On a small search rover, upright supports carry a flat equipment plate above the frame rails, and most of them also take the push of the wheel dampers. Heights are from the rail's top face.

- Below: a rail 20 mm wide and 20 mm deep, with a 5.5 mm hole down through it on the support's axis.
- Above: a plate 2 or 4 mm thick, its underside at 70 mm, with a 5.5 mm hole on the same axis.
- Outer side: a damper bracket with a 4.5 mm screw hole at 47 mm, and an upright tongue 5 mm wide and 1.2 mm deep between 29 and 41.5 mm.
- Load: 150 N, inward and upward at about 45°, at 35 mm height and 19 mm outside the axis.
- Damp grass and dust.
- Eight a year.

The bracket wants a groove for its tongue and a thread at 47 mm, and both ends want a thread on the axis. Slotted 20 x 20 profile in 6063-T6 has all of that in its section, so I only saw it to 70 mm and tap it.

The 5.2 mm slot takes the 5 mm tongue, and its 1.8 mm lip is deeper than the tongue. A sliding M4 nut behind the lip meets the bracket's screw at any height. Plain bar would need a milled groove and a cross thread.

The core is tapped M5, 13 mm deep at each end, for screws through rail and plate. The damper's push makes 106 x 35 + 106 x 19 = 5.7 N m at the foot. Over the 10 mm from the screw to the edge, that is 570 N, and with the lift of 106 N about 680 N, well within an M5 screw's preload. With slots on all four sides, the post fits any corner either way up.

The model, in CadQuery:

```python
"""Post."""

import cadquery as cq

PROFILE, SLOT, SLOT_LIP, CORE_D, CORE_TAP = 20, 5.2, 1.8, 4.2, 13  # 20 x 20 profile, slot 5, core for M5
HALF = PROFILE / 2
SLOT_FLOOR = 3.8
POST_LENGTH = 70


def profile_outline():
    face = [(HALF - 1, HALF), (SLOT / 2, HALF), (SLOT / 2, HALF - SLOT_LIP), (5.6, HALF - SLOT_LIP), (5.6, 6.7), (2.7, SLOT_FLOOR)]
    face += [(-u, v) for u, v in reversed(face)]
    return [(u * c - v * s, u * s + v * c) for c, s in ((1, 0), (0, 1), (-1, 0), (0, -1)) for u, v in face]


result = (
    cq.Workplane("XY")
    .polyline(profile_outline())
    .close()
    .extrude(POST_LENGTH)
    .faces(">Z")
    .workplane()
    .hole(CORE_D)
    .faces(">Z")
    .workplane()
    .hole(5, CORE_TAP)
    .faces("<Z")
    .workplane()
    .hole(5, CORE_TAP)
)
```
